This is the removable floor of a balance's weighing chamber. It catches spills and drains static charge. Positions are (x, y) from the pan's axis, with y to the rear.

- Recess in the plastic deck: 1 mm deep, x ±78.3. It narrows to ±71.6 in front of y = -59.6 and to ±68.6 behind y = 89.6.
- Glass panes: faces at y = -71 and 99.5.
- Through it rise a 16 mm collar at (0, 0) and a 21 mm bubble level at (63, -47).
- A draft ring, 118 mm inside and 124 mm outside, stands on it and must find its own centre within about 2 mm.
- An earthing pin pushes up with 0.4 N at (-62, -46).
- A hard press on the pan lands 9.7 N on a circle of 20 to 24 mm diameter.
- A 22 mm finger hollow in the deck at (69.5, 44) lets it be lifted.
- Water and 70% ethanol; 3,000 a year.

A conductive sheet that lies flush in its recess does most of this job. I laser-cut it from 1 mm stainless 304, which withstands the cleaning and conducts charge to the pin. The deck below supports it, so the 9.7 N does not bend it.

The sheet is 155.6 x 168.5 mm. It has 0.5 mm of play at the sides and ends 1 mm before each pane. Holes of 17 and 22 mm clear collar and level by 0.5 mm, and the 17 mm hole leaves steel under the whole landing circle.

Three pips, pressed 2 mm high on a radius of 54 mm, centre the draft ring. Each is 8 mm wide at its foot, so it reaches 58 mm, against the ring's 59.

No screws are needed. About 25 cm³ of steel weighs 2 N, and the pin lifts with only 0.4 N. A half-round notch of 8 mm radius over the hollow lets a finger under the edge.

The model, in build123d:

```python
"""Chamber floor. The origin is 22 mm in front of the pan's axis, which stands at y = PAN_Y; z = 0 is the underside."""

from math import radians, tan
from build123d import *

DRAFT = 1
LEVEL_AT = (63, -25)
COLLAR_D = 21
GLASS = 3
PANES = {"front": (-50.5, 149), "rear": (123, 143)}  # y, width
FRONT_POST = (72, 87, -54, -38)
REAR_POST = (69, 80.5, 112, 127)
FLOOR_T, FLOOR_HALF, FLOOR_PLAY, NECK_D = 1, 77.8, 0.5, 16
PAN_Y = 22
PIP_D, PIP_H, PIP_R = 4, 2, 54  # three pips in the floor centre the ring
PIPS = [tuple(place.position + (0, PAN_Y))[:2] for place in PolarLocations(PIP_R, 3, 90)]
SCOOP_AT = (69.5, 66)
FINGER_D = 16


def peg(at, d, z0, z1, angle=DRAFT):
    """A round boss or core pin that narrows from z0 to z1; a negative angle widens it."""
    h, plane = abs(z1 - z0), Plane((*at, z0), z_dir=(0, 0, z1 - z0))
    return Solid.make_cone(d / 2, d / 2 - h * tan(radians(angle)), h, plane) if angle else Solid.make_cylinder(d / 2, h, plane)


def floor_outline(play=0, short=GLASS / 2 + 1):
    """It ends so far short of the panes' middles; its recess in the deck runs on into their grooves."""
    half, (front, _), (rear, _) = FLOOR_HALF + play, *PANES.values()
    y0, y1, gap = front + short, rear - short, 0.9 - play
    x0, x1, y2, y3 = FRONT_POST[0] - gap, REAR_POST[0] - gap, FRONT_POST[3] + gap, REAR_POST[2] - gap
    side = [(x0, y0), (x0, y2), (half, y2), (half, y3), (x1, y3), (x1, y1)]
    with BuildSketch() as plan:
        Polygon(*side, *[(-x, y) for x, y in side[::-1]], align=None)
        fillet(plan.vertices(), 1.5)
    return plan.face()


def floor_blank():
    with BuildSketch() as blank:
        add(floor_outline())
        for at, d in (((0, PAN_Y), NECK_D + 2 * FLOOR_PLAY), (LEVEL_AT, COLLAR_D + 2 * FLOOR_PLAY), ((FLOOR_HALF, SCOOP_AT[1]), FINGER_D)):
            with Locations(at):
                Circle(d / 2, mode=Mode.SUBTRACT)
    return blank.face()


def pips(z):
    """The embossed pips on the floor's top face, or their hollows in its underside."""
    return [peg(at, PIP_D + 2 * PIP_H - 0.8 * (FLOOR_T - z), z, z + PIP_H, 45) for at in PIPS]


with BuildPart() as floor:
    extrude(floor_blank(), FLOOR_T, dir=(0, 0, 1))
    add(pips(FLOOR_T))
    add(pips(0), mode=Mode.SUBTRACT)

result = floor.part
```
